- Holds the lamp and circuit board of an optical encoder in line with a glass disc on a motor's shaft.
- Datum: the bracket's flat pad and the shaft's axis; heights from the pad.
- Bracket: bore 26 H8 below the pad, M3 threads 35 mm to either side.
- Turning parts: hub 16 in diameter through the pad, widening to 24 from 15.5 up; disc 39 in diameter at 17.5 to 18.5, track at radius 17.5.
- Board: 62 in diameter, 1.6 thick, underside at 21, held by tapping screws 2.9 x 9.5.
- Lamp: cap 4.7 and flange 5.4 in diameter, 6.2 high with a side tab; its top at 15.3, under the track. It is glued in. Its two wires leave the cup through a 6 mm hole in the board, at radius 26.
- Room: 79 in diameter.
- Sits on a warm motor. The harness above must not reach the disc.
- 20,000 a year.

Lamp, board and bracket all need places relative to one axis, so one moulding sets them. PPS with 40% glass keeps its size on a warm motor and fills thin walls.

The base is a cup 21 mm high, which the board closes like a lid, so the harness can't touch the disc. A 25.9 mm pilot centres it, and two wings take the M3 screws.

The lamp stands in a tube at radius 17.5. It enters from the foot: its flange stops on a step 9.5 mm up, and a 4.8 mm bore guides its cap. The tube ends 2 mm below the disc. A side window about 3 mm wide passes the tab and wires. Nothing on the base as drawn holds these wires off the disc, whose edge turns about 6 mm from them. Before the disc goes on, they must be glued without slack to the cup's floor and, about 17 mm up, to its wall.

Three posts at radius 27 take the board's screws, clear of the disc. They are cored from both ends, so their walls stay near 2 mm at most and don't sink. Two pegs with stepped tips locate the board.

CAD program (build123d, mm):

```python
"""Encoder base."""

import math
from build123d import *

SHAFT_HOLE, ENCODER_PILOT_D, ENCODER_PILOT_H = 17.5, 26, 2
BASE_R = 30
BASE_WALL = 2
BASE_H = 21
WING_R, WING_T = 35, 2.5
POST_R, POST_ANGLES = 27, (30, 150, 270)
BOARD_PEG_R, BOARD_PEG_ANGLES, BOARD_PEG_HOLE = 28, (60, 215), 2
TRACK_R = 17.5
LAMP_D = 4.7
LAMP_SEAT, LAMP_ROOM, LAMP_WINDOW, LAMP_TUBE = 9.5, 6, 3, (4.9, 4, 15.5)
BOARD_T = 1.6


def polar(r, angle):
    return r * math.cos(math.radians(angle)), r * math.sin(math.radians(angle))


def outline(points, plane=Plane.XY):
    """A closed outline through (u, v) or (u, v, corner radius)."""
    with BuildSketch() as sketch:
        Polygon(*[p[:2] for p in points], align=None)
        for u, v, radius in (p for p in points if len(p) == 3):
            fillet(sketch.vertices().sort_by_distance((u, v))[0], radius)
    face = sketch.face()
    return plane * (face if face.normal_at().Z > 0 else -face)


def half_section(points):
    """Half of a turned shape's section, from (radius, z)."""
    return outline(points, Plane.XZ)


WINGS = [(WING_R, 0), (-WING_R, 0)]
POSTS = [polar(POST_R, a) for a in POST_ANGLES]
BOARD_PEGS = [polar(BOARD_PEG_R, a) for a in BOARD_PEG_ANGLES]
POST_SPLIT = 9.5  # where the pins of the two mould halves meet in a post

up, pilot = (Align.CENTER, Align.CENTER, Align.MIN), ENCODER_PILOT_D / 2 - 0.05
with BuildPart() as base:
    revolve(half_section([(SHAFT_HOLE / 2, 0), (pilot - 1.6, 0), (pilot - 1.5, -ENCODER_PILOT_H), (pilot - 0.4, -ENCODER_PILOT_H), (pilot, 0.4 - ENCODER_PILOT_H), (pilot, 0),
                          (BASE_R + 0.3, 0), (BASE_R, BASE_H), (BASE_R - 1.6, BASE_H), (BASE_R - 1.9, BASE_WALL, 1), (SHAFT_HOLE / 2, BASE_WALL)]), Axis.Z)
    with BuildSketch():
        SlotCenterToCenter(2 * WING_R, 8)
        Circle(BASE_R - 1, mode=Mode.SUBTRACT)
    extrude(amount=WING_T)
    with Locations(*WINGS):
        Hole(1.7)
    with Locations(*POSTS):
        Cone(3, 2.8, BASE_H, align=up)
        Cone(1.6, 1.45, POST_SPLIT, align=up, mode=Mode.SUBTRACT)
    with Locations(*[(x, y, POST_SPLIT) for x, y in POSTS]):
        Cone(1.15, 1.25, BASE_H - POST_SPLIT, align=up, mode=Mode.SUBTRACT)  # for a tapping screw
    with Locations(*BOARD_PEGS):
        Cone(1.6, 1.4, BASE_H, align=up)
    with Locations(*[(x, y, BASE_H) for x, y in BOARD_PEGS]):
        Cone(BOARD_PEG_HOLE / 2 - 0.08, BOARD_PEG_HOLE / 2 - 0.15, BOARD_T, align=up)
    with Locations((TRACK_R, 0)):  # the lamp comes up from the foot: its cap is guided, and its flange stops on the step
        Cone(*LAMP_TUBE, align=up)
        Cone(LAMP_ROOM / 2 + 0.1, LAMP_ROOM / 2, LAMP_SEAT, align=up, mode=Mode.SUBTRACT)
    with Locations((TRACK_R, 0, LAMP_SEAT)):
        Cone(LAMP_D / 2 + 0.05, LAMP_D / 2 + 0.11, LAMP_TUBE[2] - LAMP_SEAT, align=up, mode=Mode.SUBTRACT)
    half = LAMP_WINDOW / 2  # a window for the lamp's tab and wires
    extrude(outline([(TRACK_R - half - 0.15, 0), (TRACK_R + half + 0.15, 0), (TRACK_R + half, LAMP_SEAT), (TRACK_R - half, LAMP_SEAT)], Plane.XZ), LAMP_TUBE[0] + 1, mode=Mode.SUBTRACT)

result = base.part
```
